- Job: strut between the saddle of a scissor jack and a side joint. Two identical ones face each other, one turned half round.
- Measured from the saddle pin (10 mm): the joint's journal is parallel, 12 mm thick and 160 mm away.
- Width, from the mid-plane: at the pin the saddle's walls begin at 17.7 mm. At the journal a block ends at 14.6 mm and another arm's walls begin at 17.7 mm.
- The journal is fitted last, from the arm's outer end.
- Compression 10.4 kN, 1.5 times that in overload.
- The arms gear together on pins 32 mm apart: module 4, tip radius 19.5 mm, root 12 mm. Teeth stand at 90°, 135° and 180°, turning down from the journal's direction, on one side, 112.5° and 157.5° on the other. Toothed plates, 4 mm thick, are added inside.
- Yearly need: 400,000. Kept in a damp boot.

Between 14.6 and 17.7 mm there is room for one 2.5 mm wall with 0.3 mm of play on each face. That fixes the arm as a parallel channel, 34.8 mm wide outside, in S355. With no taper it can be cut and bent in one progressive die; two 8 mm tool holes lie on its centreline.

The web lies 17 mm to one side of the line between the pivots and stops at 135 mm, short of the journal. Beyond it the two walls work alone: 10.4 kN / (2 × 2.5 × 22.5 mm) = 93 MPa.

Each wall ends in a 15 mm radius ear with a 12.3 mm seat, open at the tip. The arm slips over the journal there and is closed round it, to a gap of 9 mm. Compression bears on the seat's closed side, at 174 MPa.

At the pin, the wall edges carry the staggered teeth, so one part serves both hands. The arm is coated after its plates are welded in.

CAD program (FreeCAD, mm):

```python
"""Upper arm, drawn upside down: the saddle pin lies along y through the origin, the journal toward +x, and +z points down in the jack."""

import FreeCAD as App
import Part
from FreeCAD import Vector
from math import acos, cos, degrees, hypot, radians, sin, tan

SHEET, BEND_R = 2.5, 4
PLAY, PIN_PLAY = 0.3, 0.2  # at the journals and between walls that slide on each other; at the pins, where it would rock the saddle
ARM = 160
PIN_X = 16
BLOCK_Y = 14.6
JOURNAL_D = 12
EAR_R, JAW_GAP, EDGE_R = 15, 9, 1.25
WEB_START = -11
TEETH, PRESSURE_ANGLE, TIP_R, ROOT_R, BACKLASH = 8, 30, 19.5, 12, 0.45  # module 4 sectors keep the jack upright and the saddle level
TOOTH_R, GULLET_R = 0.5, 1.2
SECTORS = {1: (90, 3), -1: (112.5, 2)}  # each wall's first tooth and count: half a pitch apart, so that one arm serves both sides
UPPER_Y = BLOCK_Y + PLAY + SHEET
UPPER_WEB, UPPER_EDGE, UPPER_WEB_END = -17, 12, 135
TOOL_HOLE_D, TOOL_HOLES = 8, (35, 95)
PIN_D = 10

X, Z = Vector(1, 0, 0), Vector(0, 0, 1)


def edges_along(shape, axis):
    """The straight edges parallel to the axis."""
    return [
        e for e in shape.Edges
        if isinstance(e.Curve, Part.Line) and abs(e.tangentAt(e.FirstParameter).dot(axis)) > 0.9999
    ]


def round_end(shape, radius):
    """Fillet the edges along z that lie farthest toward +x."""
    edges = edges_along(shape, Z)
    end = max(e.CenterOfMass.x for e in edges)
    return shape.makeFillet(radius, [e for e in edges if e.CenterOfMass.x > end - 0.01])


def tooth():
    """One involute tooth along +x; its pitch radius is half the distance between the pins."""
    base_r = PIN_X * cos(radians(PRESSURE_ANGLE))

    def involute(r):
        return degrees(tan(acos(base_r / r)) - acos(base_r / r))

    half = 90 / TEETH - degrees(BACKLASH / 4 / PIN_X) + involute(PIN_X)
    flank = []
    for r in (base_r, PIN_X, TIP_R):
        angle = radians(half - involute(r))
        flank.append(Vector(r * cos(angle), r * sin(angle), 0))
    root, middle, tip = flank
    low_root, low_middle, low_tip = [Vector(p.x, -p.y, 0) for p in flank]
    start, end = Vector(0, low_root.y, 0), Vector(0, root.y, 0)
    outline = [
        Part.LineSegment(start, low_root),
        Part.Arc(low_root, low_middle, low_tip),
        Part.LineSegment(low_tip, tip),
        Part.Arc(tip, middle, root),
        Part.LineSegment(root, end),
        Part.LineSegment(end, start),
    ]
    blank = Part.Face(Part.Wire([c.toShape() for c in outline])).extrude(Vector(0, 0, SHEET))
    return round_end(blank, TOOTH_R)


def sector(side, back):
    """The hub with that wall's teeth, cut off that far from the pin toward the web."""
    (first, count), one_tooth = SECTORS[side], tooth()
    hub = Part.makeCylinder(ROOT_R, SHEET)
    teeth = [one_tooth.rotated(Vector(0, 0, 0), Z, first + i * 360 / TEETH) for i in range(count)]
    hub = hub.fuse(teeth).removeSplitter()
    # the corners between teeth and hub, all of them well short of the hub's +x side
    corners = [
        e for e in edges_along(hub, Z)
        if hypot(e.CenterOfMass.x, e.CenterOfMass.y) < ROOT_R + 0.1 and e.CenterOfMass.x < ROOT_R - 1
    ]
    hub = hub.makeFillet(GULLET_R, corners)
    beyond = Part.makeBox(2 * TIP_R, TIP_R, SHEET, Vector(-TIP_R, -back - TIP_R, 0))
    return hub.cut(beyond)


def arm_wall(side, web_z, edge):
    """An arm's wall from the side, from its bend to its free edge: toothed sector, pin hole, and the jaws that are closed round a journal."""
    bend_z = web_z + SHEET + BEND_R
    corners = [(WEB_START, bend_z), (ARM, bend_z), (ARM, edge), (ROOT_R, edge), (WEB_START, 0)]
    outline = Part.makePolygon([Vector(x, y, 0) for x, y in corners + corners[:1]])
    plate = Part.Face(outline).extrude(Vector(0, 0, SHEET))
    ear = Vector(ARM, 0, 0)
    wall = sector(side, -bend_z).fuse(plate)
    wall = wall.cut(Part.makeCylinder((PIN_D + PIN_PLAY) / 2, SHEET))
    wall = wall.fuse(Part.makeCylinder(EAR_R, SHEET, ear))
    wall = wall.cut(Part.makeCylinder((JOURNAL_D + PLAY) / 2, SHEET, ear))
    wall = wall.cut(Part.makeBox(2 * EAR_R, JAW_GAP, SHEET, Vector(ARM, -JAW_GAP / 2, 0)))
    return round_end(wall.removeSplitter(), EDGE_R)


length = UPPER_WEB_END - WEB_START
outside = Part.makeBox(length, 2 * UPPER_Y, -2 * UPPER_WEB, Vector(WEB_START, -UPPER_Y, UPPER_WEB))
outside = outside.makeFillet(BEND_R + SHEET, edges_along(outside, X))
inside = Part.makeBox(
    length,
    2 * (UPPER_Y - SHEET),
    -2 * (UPPER_WEB + SHEET),
    Vector(WEB_START, SHEET - UPPER_Y, UPPER_WEB + SHEET),
)
inside = inside.makeFillet(BEND_R, edges_along(inside, X))
above = Part.makeBox(
    3 * length,
    4 * UPPER_Y,
    -3 * UPPER_WEB,
    Vector(-1.5 * length, -2 * UPPER_Y, UPPER_WEB + SHEET + BEND_R),
)
arm = outside.cut(inside).cut(above)
for x in TOOL_HOLES:
    arm = arm.cut(Part.makeCylinder(TOOL_HOLE_D / 2, -UPPER_WEB, Vector(x, 0, UPPER_WEB)))
for side in SECTORS:
    wall = arm_wall(side, UPPER_WEB, UPPER_EDGE).translated(Vector(0, 0, -SHEET / 2))
    wall = wall.rotated(Vector(0, 0, 0), X, 90)
    arm = arm.fuse(wall.translated(Vector(0, side * (UPPER_Y - SHEET / 2), 0)))

result = arm.removeSplitter()
Part.show(result)
```
